- Stiffens a robot carriage's 30 mm deck across its width, just behind the arm's base.
- Datum: the deck's top and its left edge. The arm's axis is 469 mm from that edge.
- Along the track, the base's foot ends 270 mm behind the arm's axis and a cabinet starts at 312 mm.
- To the right, another cabinet starts 693 mm from the left edge.
- A sensor sits over the space, 233 mm above the deck. Its post, 64 mm wide and 6 mm thick, fixes to the stiffener's front at 469 mm and needs support from 86 mm up.
- The left skirt, a plate on edge that carries the deck on its guide, stands under the deck, 11 to 61 mm from the edge.
- Load: half of a 10 kN m tipping moment across the deck. A stiffener in front of the base takes the rest.
- Yearly: 60.

Half of 10 kN m has to cross the deck in a slot 42 mm wide. Height is the cheapest way to stiffness, so I stand a plate on edge.

It is 25 mm S235, laser-cut and welded along its foot, with 15 mm free to the base and 2 mm to the cabinet. A 7 mm fillet fits in front, but behind it would reach 5 mm past the cabinet's face. So the foot's rear edge has an 8 mm bevel at 45°, which the weld fills flush. At 146 mm high its section modulus is 25 x 146² / 6 = 89,000 mm³. That gives 5,000,000 / 89,000 = 56 MPa even if the deck helps nothing. The height also gives the sensor's post 60 mm of overlap, and stays well under the sensor.

The rib runs 684 mm from the left edge and stops 9 mm before the right-hand cabinet. Its left end slopes down to 54 mm, since over the skirt the moment has run out. The upper corners are rounded. Laser-cut edges are sharp, so all but those at the foot have a 1 mm chamfer, for hands.

The model, in build123d:

```python
"""Middle rib. x runs right and y back from the arm's axis, z up from the floor; the deck's left edge is at x = -469, its top at z = 401."""

import math
from functools import cache
from build123d import *

X, Y, Z = Vector(1, 0, 0), Vector(0, 1, 0), Vector(0, 0, 1)


def sin(degrees):
    return math.sin(math.radians(degrees))


def cos(degrees):
    return math.cos(math.radians(degrees))


def spot(place, point):
    return (place * Pos(point)).position


def heading(place, way):
    return spot(place, way) - place.position


BASE_Z = 400            # base face above the floor
DECK_LEFT = -469
DECK_TOP = BASE_Z + 1
RIB_THICK = 25
RIB_TOP = 547
MIDDLE_RIB_Y = 285
EDGE_CHAMFER = 1        # for hands
FOOT_BEVEL = 8          # behind, where the weld is filled flush


def outline(points):
    """A polygon; a third number rounds that corner."""
    corners, edges = [Vector(*p[:2]) for p in points], []
    ends = []
    for k, (corner, point) in enumerate(zip(corners, points)):
        back, on = ((corners[(k + step) % len(corners)] - corner).normalized() for step in (-1, 1))
        half = back.get_angle(on) / 2
        radius = point[2] if len(point) > 2 and half < 89.99 else 0
        ends.append([corner + way * (radius and radius * cos(half) / sin(half)) for way in (back, on)])
        if radius:
            edges.append(Edge.make_three_point_arc(ends[-1][0], corner + (back + on).normalized() * (radius / sin(half) - radius), ends[-1][1]))
        else:
            edges.append(None)
    sides = [Edge.make_line(one[1], other[0]) for one, other in zip(ends, ends[1:] + ends[:1])]
    return Face(Wire([edge for pair in zip(edges, sides) for edge in pair if edge]))


def prism(shape, axis, start, end, mode=Mode.ADD, taper=0, at=Location()):
    """Extrudes a polygon or sketch from start to end along x (drawn in y, z), y (x, z) or z (x, y)."""
    plane, way = {"x": (Plane.YZ, X), "y": (Plane.XZ, Y), "z": (Plane.XY, Z)}[axis]
    face = (at * Pos(way * start) * plane.location * (outline(shape) if isinstance(shape, list) else shape)).face()
    way = heading(at, way) * math.copysign(1, end - start)
    extrude(face if face.normal_at().dot(way) > 0 else -face, abs(end - start), dir=way, taper=taper, mode=mode)


@cache
def make_middle_rib():
    back = MIDDLE_RIB_Y + RIB_THICK
    with BuildPart() as part:
        prism([(DECK_LEFT, DECK_TOP), (215, DECK_TOP), (215, RIB_TOP, 18), (-370, RIB_TOP, 20), (DECK_LEFT, 455, 20)], "y", MIDDLE_RIB_Y, back)
        chamfer([edge for face in part.faces().filter_by(Axis.Y) for edge in face.edges() if edge.center().Z > DECK_TOP + 1], EDGE_CHAMFER)
        prism([(back - FOOT_BEVEL, DECK_TOP), (back, DECK_TOP), (back, DECK_TOP + FOOT_BEVEL)], "x", -500, 500, Mode.SUBTRACT)
    return part.part


result = make_middle_rib()
```
